Design the hub that joins a bought solid tyre to its axle on an indoor robot. The tyre is 80 mm across and 22 mm wide, with a plain 62 mm bore. The axle is a drawn steel hexagon, 10 mm across flats to h11, so 9.91 to 10 mm.

Measured from the tyre's middle plane, a toothed pulley of 47 mm diameter begins at 18 mm on one side, and the hub has to reach it. On the other side a loose spacer, 14.4 mm outside, fills whatever is left up to the bearing at 36 mm.

One wheel may carry 98 N, with 78 N sideways at the floor. The motor turns it with up to 0.86 N m in both directions, and any play on the axle would show as jerks. Forty hubs a year.

Play is the main enemy, so the hexagon bore is broached to 9.92 mm after printing and pressed on the 10 mm axle. Bar at the bottom of its tolerance, 9.91 mm, would sit 0.01 mm loose, so axles must be cut only from bar that measures 9.97 mm or more across all its flats; that keeps at least 0.05 mm of press. The bore runs through the full 31 mm length. The side force tilts the hub with 78 N x 40 mm = 3.1 N m, which presses on that length with only about 2 MPa. PETG is enough.

The tyre is glued to a 61.9 mm seat, which leaves 0.05 mm all round for the glue. A 2 mm flange on one side stops the tyre and places it.

Towards the pulley, a boss narrows from 24 mm to 16.4 mm and ends at the pulley's face. The hub therefore sets the pulley's distance without another spacer.

Six 13 mm holes lighten the disc and leave 6 mm between them and over 5 mm under the tyre. The hub is printed standing on its flange, so nothing overhangs.

The model, in build123d:

```python
"""Wheel hub. The flange's outer face lies on z = 0, the tyre's middle plane on z = 13 and the pulley's face on z = 31."""

import math
from build123d import *

SLIP = 0.2  # play of a printed face that is pushed together
LEAD_IN = 0.5
TYRE_W = 22
RIM_D = 62
RIM_FLANGE = 2
WHEEL_HOLES, WHEEL_HOLE_D, WHEEL_HOLE_R, WHEEL_BOSS_D = 6, 13, 19, 24
HEX_AF = 10
HEX_BORE = 9.92
PULLEY_Y = 18
SPACER_D = 14.4
WHEEL_Y = -TYRE_W / 2 - RIM_FLANGE


def turned(*outline):
    """A solid of revolution about Z from its half section, as (radius, height) corners."""
    with BuildPart() as body:
        with BuildSketch(Plane.XZ):
            with BuildLine():
                Polyline(*outline, close=True)
            make_face()
        revolve(axis=Axis.Z)
    return body.part


def hexagon_bore(length, across=HEX_AF + SLIP):
    """With a lead-in at each end."""
    flat, corner = across / 2, across / math.sqrt(3)
    lead_in = turned((0, 0), (corner + SLIP, 0), (flat - SLIP, corner - flat + 2 * SLIP), (flat - SLIP, length - corner + flat - 2 * SLIP), (corner + SLIP, length), (0, length))
    with BuildPart() as bore:
        with BuildSketch():
            RegularPolygon(flat, 6, major_radius=False)
        extrude(amount=length)
        add(lead_in)
    return bore.part


length, rim_r, width = PULLEY_Y - WHEEL_Y, (RIM_D - SLIP / 2) / 2, RIM_FLANGE + TYRE_W
blank = turned((0, 0), (rim_r + RIM_FLANGE, 0), (rim_r + RIM_FLANGE, RIM_FLANGE), (rim_r, RIM_FLANGE), (rim_r, width - LEAD_IN), (rim_r - LEAD_IN, width),
               (WHEEL_BOSS_D / 2, width), (SPACER_D / 2 + 1, length), (0, length))
bore = hexagon_bore(length, HEX_BORE)
with BuildPart() as hub:
    add(blank)
    add(bore, mode=Mode.SUBTRACT)
    with PolarLocations(WHEEL_HOLE_R, WHEEL_HOLES, 180 / WHEEL_HOLES):
        Hole(WHEEL_HOLE_D / 2)

result = hub.part
```
